This upright wall carries a robot arm's reducer and the motor that drives it by belt. Origin on the arm's axis, x away from the arm, z up. The reducer has a 110 mm pilot, a 159 mm flange and eight M8 threads on a 144 mm circle; its peak torque is 800 N m. The motor has a 70 mm spigot and four 6 mm screws on a 90 mm circle. Its belt sets it at x = 186 and needs 5 mm of adjustment. A 6 mm setting pin passes at (58, -77). Cover posts with M5 threads stand at (66, 68), (207, 68), (305, 68), (-85, -55) and (305, -65). A floor cover lies at z = -86. The roof to which the wall is welded has its underside at z = 83, from x = -14 to 318. The housing's front is at x = -119; at the back the floor cover bends up from x = 342, and a lid slopes down at 45 degrees from (318, 84). Also welded to the wall, on the reducer's side, are two 25 mm square stop blocks for the arm, centred at (-97, -32) and (84, -57), and two cross bars, 15 x 80 mm, centred at (112.5, -46) and (327.5, -15). Twenty a year.

Reducer and motor share one plate, so the belt's two shafts stay parallel. I take 8 mm S235, laser-cut, about 459 x 175 mm. At peak, 800 N m on a 72 mm radius is 11 kN, or 1.4 kN for each of eight M8 screws, which their clamping friction can carry. The 110 mm bore centres the reducer. Heat from the welds of the roof, stop blocks and cross bars would move it, so it is finished after all of them. The motor's spigot and screw holes are slots that give 5 mm of movement along x: slide the motor out, tension the belt, tighten. The front corner is cut off at a slant that still leaves about 20 mm outside the reducer's flange. Top and bottom edges follow the roof and the floor cover. The cover posts screw straight into M5 threads in the plate, and a 6 mm hole takes the setting pin.

The part in CadQuery (millimetres):

```python
"""Drive wall, drawn lying flat: y is the brief's z, and z = 0 is the face on the belt's side."""

import math
import cadquery as cq

CLEAR = {3: 3.4, 4: 4.5, 5: 5.5, 6: 6.6, 8: 9, 10: 11, 12: 13.5, 16: 18}
EDGE_BREAK = 0.3


def sin(a):
    return math.sin(math.radians(a))


def cos(a):
    return math.cos(math.radians(a))


def polar(r, a, centre=(0, 0)):
    return centre[0] + r * cos(a), centre[1] + r * sin(a)


def circle_of(d, count, start=0, centre=(0, 0)):
    return [polar(d / 2, start + k * 360 / count, centre) for k in range(count)]


SEAT = 139
GUIDE_H = 30
PLATE_T = 20
PLATE_TOP = SEAT - GUIDE_H
PLATE_LOW = PLATE_TOP - PLATE_T
SHOULDER_SERVO = dict(
    flange=80, spigot=70, circle=90, hole=6.6, shaft=19, reach=35,
    key=6, rotor=42, stack=50, case=82, brake=36, encoder=22,
)
BELT_PITCH = 5
SHOULDER_BELT = dict(small=30, large=60, teeth=120, width=15)
TAKE_UP = 5


def pitch_radius(teeth):
    return teeth * BELT_PITCH / (2 * math.pi)


def centres(belt):
    free = BELT_PITCH * (belt["teeth"] - (belt["small"] + belt["large"]) / 2)
    return (free + math.sqrt(free ** 2 - 8 * pitch_radius(belt["large"] - belt["small"]) ** 2)) / 4


SHOULDER_MOTOR_X = centres(SHOULDER_BELT)
HOUSE_LOW = -88
HOUSE_FRONT = -119
COVER_T = 2
ROOF_T = 6
ROOF_LOW, FLOOR = PLATE_LOW - ROOF_T, HOUSE_LOW + COVER_T
COVER_SCREWS, BELT_COVER_SCREW = [(66, 68), (207, 68), (305, 68), (-85, -55)], (305, -65)
WALL_T = 8
WALL_BACK = [(340, FLOOR), (340, 55), (312, ROOF_LOW), (-20, ROOF_LOW)]
CYCLO_PILOT = 110
CYCLO_BOLTS = circle_of(144, 8, 22.5)
STOP_R = 97
STOP_ANGLE = 217
MASTER_D = 6
SHOULDER_MASTER = polar(STOP_R, STOP_ANGLE + 90)


def break_edges(body):
    """A chamfer round the outline and the slots of each face; round holes get none."""
    return body.faces("|Z").wires().filter(lambda wire: len(wire.Edges()) > 1).edges().chamfer(EDGE_BREAK)


def motor_slots(sketch, servo, x):
    """Slots in a sketch, in which a motor slides to tension its belt."""
    spigot, hole = servo["spigot"] + 0.4, servo["hole"]
    return (
        sketch
        .pushPoints([(x, 0)]).slot2D(TAKE_UP + spigot, spigot)
        .pushPoints(circle_of(servo["circle"], 4, 45, (x, 0))).slot2D(TAKE_UP + hole, hole)
    )


profile = (
    cq.Workplane("XY")
    .polyline([(HOUSE_FRONT, FLOOR), *WALL_BACK, (-26, PLATE_LOW), (-62, PLATE_LOW), (-100, 30), (HOUSE_FRONT, -20)])
    .close()
    .pushPoints([(0, 0)]).circle(CYCLO_PILOT / 2)
    .pushPoints(CYCLO_BOLTS).circle(CLEAR[8] / 2)
    .pushPoints([SHOULDER_MASTER]).circle(MASTER_D / 2)
    .pushPoints([*COVER_SCREWS, BELT_COVER_SCREW]).circle(5 / 2)
)
wall = motor_slots(profile, SHOULDER_SERVO, SHOULDER_MOTOR_X).extrude(WALL_T)

result = break_edges(wall)
```
